A thermal camera in a robot's head looks out through a germanium window. This front cap holds the window and closes the housing. Datum: the lens axis at the housing's front end.

- Housing: 88 mm high; its sides are 43 mm inboard and 33 mm outboard of the axis. Corner radii are 4 mm inboard, 16 outboard. Walls are 3 mm, the inboard one 5.
- M3 threads, 9 mm deep, in its end: 37 inboard, 38 up and down; 24 outboard, 35 up and down.
- The lens is 28 mm across and reaches 30 mm ahead.
- Window: 36 mm across, 2 mm thick, glued in; it must not stand proud.
- A sun hood above, on two M3 screws, 12 mm ahead, 20 inboard and 8 outboard. It ends 48 mm ahead, and the cap should stay in its shade.
- Indoors; 80 a year.

With 80 a year and a deep, lopsided shape, I sinter the cap in black PA12 and spend nothing on a mould. Its outside continues the housing's section, so there is no step at the joint.

The lens reaches 30 mm ahead, and the front wall begins at 32, so the cap comes out 37 mm long with a 5 mm front. That is still 11 mm inside the hood's shade.

The window drops into a recess 36.6 mm wide and 2.5 mm deep. It lies 0.5 mm below the face, where a knock or a wiping hand meets plastic first. A 30 mm opening leaves a 3 mm ledge for the glue and still clears the 28 mm lens.

Four long M3 screws run through the thick corners into the housing, with their heads sunk 4 mm.

The roof is too thin for the hood's threads. Two 9 mm bosses under it take brass inserts, because screws cut straight into the nylon would wear out when the hood comes off for service.

The model, in CadQuery:

```python
"""Thermal cap. x ahead, z up, inboard toward +y. The brief's datum, the lens axis at the housing's front end, lies at (44, -82, 0)."""

import cadquery as cq

SIDES = (1, -1)
CLEARANCE = {3: 3.4, 4: 4.5, 5: 5.5, 6: 6.6}
COUNTERBORE = {3: 6.5, 4: 8, 5: 10, 6: 11}
CAMERA_IN, CAMERA_OUT, CAMERA_H, CAMERA_MID = 39, 115, 88, 82
TUBE_FRONT = 44
FRONT_CAP_L = 37
CAMERA_PORTS = [(-y, side * z) for y, z in ((CAMERA_IN + 6, 38), (CAMERA_OUT - 9, 35)) for side in SIDES]
HOOD_SCREWS = [(56, -y) for y in (62, 90)]
WINDOW = 36

face, top = TUBE_FRONT + FRONT_CAP_L, CAMERA_H / 2

# The room in the tube, as y and z
half_room = [
    (-CAMERA_IN - 5, top - 13),
    (-CAMERA_IN - 12, top - 12),
    (-CAMERA_IN - 13, top - 3),
    (-CAMERA_OUT + 16, top - 3),
    (-CAMERA_OUT + 14, top - 14),
    (-CAMERA_OUT + 3, top - 16),
]
room = (
    cq.Workplane("YZ", origin=(TUBE_FRONT, 0, 0))
    .polyline(half_room + [(y, -z) for y, z in reversed(half_room)])
    .close()
    .extrude(FRONT_CAP_L - 5)
    .edges("|X")
    .fillet(2)
)

cap = (
    cq.Workplane("XY", origin=(TUBE_FRONT, -CAMERA_OUT, 0))
    .box(FRONT_CAP_L, CAMERA_OUT - CAMERA_IN, CAMERA_H, centered=(False, False, True))
    .edges("|X and >Y")
    .fillet(4)
    .edges("|X and <Y")
    .fillet(16)
    .cut(room)
)

# The hood's screws
hood_plane = cq.Workplane("XY", origin=(0, 0, top))
cap = cap.union(hood_plane.pushPoints(HOOD_SCREWS).circle(9 / 2).extrude(-8))
cap = cap.copyWorkplane(hood_plane).pushPoints(HOOD_SCREWS).hole(4, 6)

# The window and its seat
cap = cap.copyWorkplane(cq.Workplane("YZ", origin=(face, -CAMERA_MID, 0))).cboreHole(WINDOW - 6, WINDOW + 0.6, 2.5, 5)

# Clearance holes, the screw heads sunk below the face
cap = (
    cap.copyWorkplane(cq.Workplane("YZ", origin=(face, 0, 0)))
    .pushPoints(CAMERA_PORTS)
    .cboreHole(CLEARANCE[3], COUNTERBORE[3], 4)
)

result = cap
```
